A coffee mill's wooden box is open at the front for a drawer. Above the drawer, one board ties the two side walls together. Heights are from this board's lower edge.

- The side walls are 14 mm thick, and their outer faces are 123 mm apart.
- Each wall has three slots for this board, 14 mm deep and nominally 7.5 mm high, starting at 0, 15 and 30 mm. They are cut 0.05 mm oversize on each flank.
- The box's top board rests on the walls, 37.5 mm up.
- The drawer passes just below, so nothing may hang down.
- It must resist racking when the handle above is pushed sideways with up to 100 N.
- It is seen from the front, in a traditional kitchen piece.
- 20,000 a year.

Racking is resisted by glue area, so the joint is a row of fingers and not a butt joint on end grain. The rail is cherry, 123 × 37.5 × 14 mm, with its grain along its length and so along the fingers.

Two slots at each end, 14 mm deep, leave three fingers that pass through the side walls and finish flush with their outer faces. The slots are cut 0.05 mm wider on each flank. Together with the walls' own allowance, this gives the glue 0.1 mm.

The lower edge is straight and clear for the drawer. The board is sawn, its ends are routed, and it is varnished. It needs no screws or nails, so its face stays plain.

The part in CadQuery (millimetres):

```python
"""Rail."""

import cadquery as cq

BOX, WALL_T = 123, 14
FINGER, FINGERS, RAIL_FINGERS = 7.5, 11, 5
GLUE = 0.05  # off each flank of a finger
RAIL_H = RAIL_FINGERS * FINGER
ODD = [(k * FINGER, (k + 1) * FINGER) for k in range(1, FINGERS, 2)]
RAIL_SLOTS = ODD[:RAIL_FINGERS // 2]
length = BOX
height = RAIL_H
thick = WALL_T
left = RAIL_SLOTS
right = RAIL_SLOTS

board = cq.Workplane("XY").box(length, thick, height, centered=(True, True, False))
for way, slots in ((-1, left), (1, right)):
    for low, high in slots:
        slot = (
            cq.Workplane("XY")
            .box(thick, thick, high - low + 2 * GLUE)
            .translate((way * (length - thick) / 2, 0, (low + high) / 2))
        )
        board = board.cut(slot)

result = board
```
